A hand-turned tool hangs from a lifting arm's flange (150 mm across, bore 80.4, six 9 mm holes on a 128 circle for M8 screws with nuts) on a 40 mm shaft in two taper roller bearings 32008, 40 × 68 × 19, greased through an M6 nipple, with a 50 × 68 × 8 seal below. This part holds the bearings; its lower face lies 155 below the flange's face and carries a brake disc by four M6 screws on an 88 circle, and a stop ring of 106.2 bore and 20 height sits 40 above that face. It bears 2.7 kN of weight, about 0.7 kN m of tilting and 56 N m from the brake, in oily indoor air, 60 a year.

Both bearing seats must share one axis, so the housing is turned in one piece from hollow C45 bar and nickel-plated against oil and hands. The seats are a little under 68, so that the cups press in. Their shoulders are 98 apart; with the taper's help the bearings act over some 127 mm, and 0.7 kN m puts under 6 kN on each. The lower seat is 32 deep, for bearing and seal.

The flange is 18 thick, with an 80 mm spigot that centres it in the arm's flange. Below it the body narrows from 106 to 100, which gives a spanner 6.5 mm instead of 3.5 beside the M8 nuts.

The 106 body takes the stop ring and leaves metal round the four M6 threads for the disc. The nipple's hole opens into the 60 mm bore between the bearings. A 5 mm hole in the side takes a pin spanner. A shallow groove, 3 wide, runs just above the stop ring.

The part in FreeCAD (millimetres):

```python
"""Swivel housing."""

import math

import FreeCAD as App
import Part
from FreeCAD import Vector

TOOL_FLANGE_D = 150
TOOL_FLANGE_Z = 2275
TOOL_FLANGE_PCD = 128
TOOL_SPIGOT = 80
SWIVEL_Z, SWIVEL_D, SWIVEL_WAIST, SWIVEL_FLANGE_T = 2120, 106, 100, 18
SWIVEL_SEATS = (32, 130)
SWIVEL_BORE = 60
SWIVEL_GROOVE, SWIVEL_GROOVE_DEEP, SPANNER_HOLE_Z, SPANNER_HOLE_TURN = 3, 1.5, 28, 32
SWIVEL_DISC_PCD = 88
STOP_RING_Z = 2160
STOP_RING_H = 20
G18, G14, G12 = 9.73, 13.16, 20.96  # ISO 228 pipe threads
PITCH = {5: 0.8, 6: 1, 8: 1.25, 10: 1.5, 12: 1.75, 16: 2, 20: 2.5, 24: 2, 25: 1.5, 32: 1.5, G18: 0.907, G14: 1.337, G12: 1.814}
TAP_DRILL = {5: 4.2, 6: 5, 8: 6.8, 10: 8.5, 12: 10.2, 16: 14, 20: 17.5, 24: 22, G14: 11.8, G12: 19.25}
CLEAR = {5: 5.5, 6: 6.6, 8: 9, 10: 11, 12: 13.5, 16: 17.5, 20: 22}
TAPER = {30218: (90, 160, 32.5, 30, 26, 16.4, 21, 15.996, 14.158, -231.165, 255.526), 30214: (70, 125, 26.25, 24, 21, 12.9, 20, 15.996, 14.144, -179.922, 199.5),
         32008: (40, 68, 19, 19, 14.5, 6.6, 22, 13.856, 12.358, -114.304, 126.157)}
SPHERICAL = {2207: (35, 72, 28), 2205: (25, 52, 23)}  # sealed spherical roller bearings: bore, outside, width
SEAT = {number: sizes[1] - 0.025 for number, sizes in {**TAPER, **SPHERICAL}.items()}  # N7, for the outer rings
Z = Vector(0, 0, 1)


def sin(degrees):
    return math.sin(math.radians(degrees))


def cos(degrees):
    return math.cos(math.radians(degrees))


def polar(radius, degrees):
    return radius * cos(degrees), radius * sin(degrees)


def across(radius, turn, z):
    """A place at that radius, turn and height, and its way outward from the axis."""
    return Vector(*polar(radius, turn), z), Vector(*polar(1, turn), 0)


def half_section(*corners):
    """The section of a turned piece through (diameter, z); a third number chamfers that corner."""
    spots, points = [Vector(c[0] / 2, 0, c[1]) for c in corners], []
    for k, (corner, spot) in enumerate(zip(corners, spots)):
        sides = (spots[k - 1], spots[(k + 1) % len(spots)])
        points += [spot + (side - spot).normalize() * corner[2] for side in sides] if len(corner) == 3 else [spot]
    return Part.Face(Part.makePolygon(points + points[:1]))


def holes(part, d, *spots):
    """Holes right through, along z."""
    for x, y in spots:
        part = part.cut(Part.makeCylinder(d / 2, 2000, Vector(x, y, -1000)))
    return part


def blind(part, d, depth, *places):
    for at, way in places:
        part = part.cut(Part.makeCylinder(d / 2, depth, at, way * -1))
    return part


def tapped(part, d, depth, *places):
    """Blind threads, drilled three pitches deeper; each place lies on the face, with its way outward."""
    part = blind(part, d, depth, *places)
    return blind(part, TAP_DRILL[d], depth + 3 * PITCH[d], *places)


def grease_way(outside, bore, z, turn):
    """A nipple's place on a housing, and the depth of its passage into the room between the bearings."""
    return across(outside / 2, turn, z), (outside - bore) / 2 + 2


def grease_hole(part, place, depth):
    part = blind(part, 6, 8, place)
    return blind(part, TAP_DRILL[6], depth, place)


SWIVEL_GREASE = grease_way(SWIVEL_WAIST, SWIVEL_BORE, 105, 180)


def ring(pcd, count, start=0):
    return [polar(pcd / 2, start + 360 * k / count) for k in range(count)]


seat, top, (low, high) = SEAT[32008], TOOL_FLANGE_Z - SWIVEL_Z, SWIVEL_SEATS
flange, waist, ring_top, root = top - SWIVEL_FLANGE_T, 85, STOP_RING_Z + STOP_RING_H - SWIVEL_Z, SWIVEL_D - 2 * SWIVEL_GROOVE_DEEP
groove = [(SWIVEL_D, ring_top + 1), (root, ring_top + 1), (root, ring_top + 1 + SWIVEL_GROOVE), (SWIVEL_D, ring_top + 1 + SWIVEL_GROOVE)]
section = half_section((seat, 0, 1), (SWIVEL_D, 0, 1), *groove, (SWIVEL_D, waist), (SWIVEL_WAIST, waist), (SWIVEL_WAIST, flange), (TOOL_FLANGE_D, flange, 1), (TOOL_FLANGE_D, top, 1),
                       (TOOL_SPIGOT, top), (TOOL_SPIGOT, top + 4, 1), (seat, top + 4, 1), (seat, high), (SWIVEL_BORE, high), (SWIVEL_BORE, low), (seat, low))
housing = section.revolve(Vector(0, 0, 0), Z, 360)
housing = holes(housing, CLEAR[8], *ring(TOOL_FLANGE_PCD, 6))
housing = tapped(housing, 6, 12, *[(Vector(x, y, 0), Z * -1) for x, y in ring(SWIVEL_DISC_PCD, 4, 45)])
housing = grease_hole(housing, *SWIVEL_GREASE)
housing = blind(housing, 5, 6, across(SWIVEL_D / 2, SPANNER_HOLE_TURN, SPANNER_HOLE_Z))  # for a pin spanner

result = housing.removeSplitter()
Part.show(result)
```
